This part carries a drive wheel's tyre on its gearbox. Measure outward from the gearbox's output flange.

The flange is 40 mm across, with a centring bore 20 across and 5 deep, and six M5 threads, 12 deep, on a 31.5 circle. The tyre is a polyurethane band on a steel ring of 136 bore, 40 wide. It must sit from 8 to 48 mm, is slid on from outside and bonded.

Each wheel carries 0.7 kN at a radius of 80 mm. The gearbox can peak at 80 N m, though the tyre skids at about 33. The wheel must come off outward with a hex key, while the gearbox stays in place. Indoor floors; 100 hubs a year.

Everything that matters here is round and must run true, so I turn the hub from 6061-T6 bar in two set-ups, then drill and anodise it.

A spigot 4 mm long, with 0.04 play, centres it in the gearbox. The rim is 135.9 across, which leaves 0.1 for the bond, and a shoulder 2 mm high stops the tyre at 8 mm. The rim's wall is 7.

A web 10 mm thick joins rim and boss on the gearbox side. The hub is open outward, so the six M5 x 25 screws can be reached with the tyre on. They clamp 16 mm and enter 9 of the 12 mm of thread.

Torque passes by friction. At about 6.5 kN each, six screws hold 6 x 6,500 x 0.15 x 0.01575 = 92 N m, more than the gearbox's peak.

The part in CadQuery (millimetres):

```python
"""Wheel hub. z outward from the gearbox's flange"""

import cadquery as cq

WHEEL = dict(wide=40, y=255, rim=136, bolt_r=15.75, hub_y=227)
FIT = 0.04
SPIGOT_FIT = 0.1
CLEAR = {2.5: 2.9, 3: 3.4, 4: 4.5, 5: 5.5, 6: 6.6, 8: 9}

TYRE_Z = WHEEL["y"] - WHEEL["wide"] / 2 - WHEEL["hub_y"]
HUB_WEB = TYRE_Z + 8

r, out, pilot = (WHEEL["rim"] - SPIGOT_FIT) / 2, TYRE_Z + WHEEL["wide"], 10 - FIT / 2

# A turned outline through (r, z), with the chamfers of the pilot and the spigot
hub = (
    cq.Workplane("XZ")
    .polyline([
        (6, -4),
        (pilot - 0.5, -4),
        (pilot, -3.5),
        (pilot, 0),
        (24, 0),
        (24, TYRE_Z - 2),
        (r + 2, TYRE_Z - 2),
        (r + 2, TYRE_Z),
        (r, TYRE_Z),
        (r, out - 1),
        (r - 1, out),
        (r - 7, out),
        (r - 7, HUB_WEB),
        (6, HUB_WEB),
    ])
    .close()
    .revolve(360, (0, 0, 0), (0, 1, 0))
)

# Bolt circle, astride the x axis
hub = (
    hub.copyWorkplane(cq.Workplane("XY", origin=(0, 0, HUB_WEB)))
    .polarArray(WHEEL["bolt_r"], 30, 360, 6)
    .hole(CLEAR[5], HUB_WEB)
)

result = hub
```
